Job: keep dust and stray drops out of the charging socket of a solar toy robot. The user takes the cover out with a fingernail and pushes it back by thumb, perhaps daily.

All heights are from the outer face of the plate that holds the socket. The recess is 15 mm wide at its mouth, narrows by 1 degree a side and is 5 mm deep. Round its mouth is a step 19 mm wide and 1.1 mm deep. On one side a notch 8 mm wide goes 1.4 mm deeper than the step, for the nail. In the recess the socket's head, 10 mm across, stands 2 mm up from the floor.

The cover may stand at most 1 mm proud. It sees sun and dry outdoor air. We need 3,000 a year.

A cover that seals by its own squeeze and survives daily bending wants rubber. EPDM stands sun and ozone, and can be pressed in a simple two-part mould.

The lip is 18.6 mm across and 1.6 mm thick. It lies on the step and stands 0.5 mm proud, with its edge over the notch, where a nail gets under it.

Below the lip a skirt enters the recess with about 0.1 mm of play a side, so it starts easily. Only a bead 1.6 mm high near its lower end touches, squeezed 0.25 mm on the radius. Pressed rubber of this size commonly varies by 0.2 mm either way across, which is 0.1 mm on the radius, so with a squeeze of only 0.1 mm a small cap would neither seal nor hold. Of the 0.25 mm, less 0.1 mm for the rubber and 0.05 mm for the recess, 0.1 mm is left at worst, and the hollow skirt still yields enough for a nail to pull the cap. The skirt ends 0.2 mm above the floor, so the lip seats first.

Inside, the skirt is at least 11.5 mm wide and clears the 10 mm socket head; the roof stays 1.3 mm above it. The mould parts under the lip, and the rubber gives enough to bring the bead out.

The model, in FreeCAD:

```python
"""Socket cap. z points out of the recess, and the plate's outer face lies at z = 3.5 (SOCKET_RIM). A bead on its skirt seals in the recess. A fingernail under its lip, in the plate's notch, peels it out."""

import math
import FreeCAD as App
import Part
from FreeCAD import Vector

DRAFT = 1  # degrees, the slope of the recess's wall
SOCKET_RIM = 3.5
SOCKET_RECESS = (15, 5)
CAP_D, CAP_T, CAP_PROUD = 18.6, 1.6, 0.5
CAP_BEAD = (0.25, 1.6)  # squeeze on the radius, more than the scatter of rubber and recess; height
SLOPE = math.tan(math.radians(DRAFT))

(d, depth), (squeeze, bead) = SOCKET_RECESS, CAP_BEAD
top, floor, r = SOCKET_RIM + CAP_PROUD, SOCKET_RIM - depth + 0.2, d / 2 - 0.15
crest = d / 2 - (depth - bead / 2) * SLOPE + squeeze
points = [(0, top), (0, top - 2.2), (r - 1.6, top - 2.2), (r - 1.4, floor), (r - 0.2, floor), (crest, floor + bead / 3), (crest, floor + 2 * bead / 3),
          (r, floor + bead), (r, top - CAP_T), (CAP_D / 2, top - CAP_T), (CAP_D / 2, top), (0, top)]
profile = Part.Face(Part.makePolygon([Vector(x, 0, z) for x, z in points]))
cap = profile.revolve(Vector(0, 0, 0), Vector(0, 0, 1), 360)
rim = [e for e in cap.Edges if abs(e.CenterOfMass.z - top) < 1e-4 and isinstance(e.Curve, Part.Circle)]
cap = cap.makeFillet(0.5, rim)

result = cap
Part.show(result)
```
